The base of an indoor robot, to which everything else is fixed. Positions are from its middle, x sideways and y rearward, in mm.

- A shell 360 x 540, with front corners of 20 outside radius, stands on it, and a tab of the shell's rear wall hangs behind it from y = 268.8.
- Castor stems, M12: (±145, ±203), up to 225 N each when the robot is pushed until it tips, acting up to 28 further out.
- Drive wheels, 140 diameter and 48 wide, at x = ±145, axle 35 below the plate, rising 10.
- Springs, 28 diameter, pass through at (±102, ±45). Steel hats above and below bridge them: M6 at (±102, ±87), 5 mm pins at y = ±99.
- A battery 112 wide hangs through from y = -60 rearward: M4 at x = ±72, y = -43, 142, 254; its straps at y = -25, 170.
- Bulkheads, M6: (±66, -123.5), (±98, 157.5), (±134, 157.5).
- Shell, M6: (±166.5, -152), (±166.5, 252), (±80, -256.5).
- Small brackets and guards need threads: M4 at (±130, ±104), (±158, ±104), (±37, -163) and (±37, -253), M3 at (±20, -86).
- The motors' leads pass through rubber grommets in 16 mm holes at (±120, 134).
- Dry rooms, wet-wiped floors. 500 a year.

The plate is mostly holes at exact places, so it is laser cut from one flat sheet of mild steel, drilled, tapped and powder coated. Nothing is bent.

The battery slot is 117 mm wide and open at the rear. The wheel notches are 140 mm long, which still clears the tyre when it has risen 10 mm. The spring slots are 32 mm wide, 2 mm clear of the coils on each side, and run into the notches.

That leaves a neck 27.5 mm wide beside each spring, or 23.5 mm at the front keel screw. There a castor's 225 N at 188 mm gives 42 N m. On a 4.76 mm section of 89 mm³ that is 475 N/mm², twice the steel's yield, if the plate stood alone. The hats bolted across the neck must take more than half of it, which needs a test.

The thickness also gives an M4 screw about six turns of thread, so brackets and guards need no nuts.

The part in build123d (millimetres):

```python
"""Floor plate."""

from build123d import *

LIGHT = 1.52
THICK = 4.76
CLEAR = {3: 3.4, 4: 4.5, 6: 6.6, 12: 13.5}  # ISO 273 medium
WIDTH = 360
LENGTH = 540
NOSE_R = 20
SHELL_SCREW = 13.5
SHELL_SCREW_YS = (-152, 252)
NOSE_SCREW_X = 80
WHEEL_R = 70
ROD_X = 102
ROD_Y = 45
HAT_W = 30
HAT_BOLT_Y = 87
HAT_PIN_D = 5
HAT_PIN_Y = 99
SPRING_D = 28
GUARD_SCREWS = ((130, 104), (158, 104))
CASTOR_X = 145
CASTOR_Y = 203
MOTOR_GROMMET = (120, 134)
MOTOR_PORT_D = 16
WHEEL_NOTCH_X, SPRING_GAP = 119, 2
KEEL_HALF = 60
KEEL_FRONT = -60
KEEL_SCREW_X = 72
KEEL_SCREW_YS = (-43, 142, 254)
STRAP_YS = (-25, 170)
FRONT_Y, REAR_Y = -112, 146  # outer faces of the bulkheads
FOOT_SCREW = 11.5
FRONT_FOOT_XS, REAR_FOOT_XS = (-66, 66), (-134, -98, 98, 134)
IMU, IMU_Y = (30, 30, 12), -86
EAR = 10
LIDAR_Y = -208
LIDAR_FOOT = (37, 45)
SIDES = (1, -1)
LOW = (Align.CENTER, Align.CENTER, Align.MIN)


def pair(x, y):
    return [(x, y), (-x, y)]


def four(x, y):
    return [(x, y), (x, -y), (-x, y), (-x, -y)]


def ears(size, at=(0, 0)):
    """The screw holes of a cased unit: one at each end of a narrow case, two of a wide one."""
    xs = (0,) if size[0] < 70 else (size[0] / 2 - 8, 8 - size[0] / 2)
    return [(at[0] + x, at[1] + s * (size[1] + EAR) / 2) for x in xs for s in SIDES]


def bore(plane, points, d, depth):
    """Holes from a plane along its normal."""
    with Locations(plane), Locations(*points):
        Cylinder(d / 2, depth, align=LOW, mode=Mode.SUBTRACT)


CASTOR_POINTS = four(CASTOR_X, CASTOR_Y)
GUARD_POINTS = [(s * x, e * y) for s in SIDES for e in SIDES for x, y in GUARD_SCREWS]
STRAP_POINTS = [p for y in STRAP_YS for p in pair(KEEL_SCREW_X, y)]
KEEL_POINTS = [p for y in KEEL_SCREW_YS for p in pair(KEEL_SCREW_X, y)]
FOOT_POINTS = [(x, FRONT_Y - FOOT_SCREW) for x in FRONT_FOOT_XS] + [(x, REAR_Y + FOOT_SCREW) for x in REAR_FOOT_XS]
SHELL_POINTS = [(s * (WIDTH / 2 - SHELL_SCREW), y) for s in SIDES for y in SHELL_SCREW_YS] + pair(NOSE_SCREW_X, SHELL_SCREW - LENGTH / 2)
LIDAR_FOOT_POINTS = [(x, LIDAR_Y + y) for x, y in four(*LIDAR_FOOT)]
IMU_POINTS = [(y, IMU_Y) for _, y in ears(IMU)]

with BuildPart() as p:
    with BuildSketch() as s:
        Rectangle(WIDTH - 4, LENGTH - 4)
        fillet(s.vertices().group_by(Axis.Y)[0], NOSE_R - 2)
        with Locations((0, KEEL_FRONT - 0.5)):
            Rectangle(2 * (KEEL_HALF - LIGHT), LENGTH, align=(Align.CENTER, Align.MIN), mode=Mode.SUBTRACT)
        with Locations(*pair(WIDTH / 2, 0)):  # wheel notches
            RectangleRounded(WIDTH - 2 * WHEEL_NOTCH_X, 2 * WHEEL_R, 5, mode=Mode.SUBTRACT)
        with Locations(*four(ROD_X + HAT_W / 2, ROD_Y)):  # the springs pass here
            SlotCenterToCenter(HAT_W, SPRING_D + 2 * SPRING_GAP, mode=Mode.SUBTRACT)
        fillet([v for v in s.vertices() if abs(v.X) > WIDTH / 2 - 3 and v.Y > -2 * WHEEL_R or v.Y > LENGTH / 2 - 3], 3)
    extrude(amount=THICK)
    bore(Plane.XY, CASTOR_POINTS, CLEAR[12], THICK)
    bore(Plane.XY, four(ROD_X, HAT_BOLT_Y) + FOOT_POINTS + SHELL_POINTS, CLEAR[6], THICK)
    bore(Plane.XY, GUARD_POINTS + STRAP_POINTS + KEEL_POINTS + LIDAR_FOOT_POINTS, 4, THICK)
    bore(Plane.XY, four(ROD_X, HAT_PIN_Y), HAT_PIN_D, THICK)
    bore(Plane.XY, IMU_POINTS, 3, THICK)
    bore(Plane.XY, pair(*MOTOR_GROMMET), MOTOR_PORT_D, THICK)

result = p.part
```
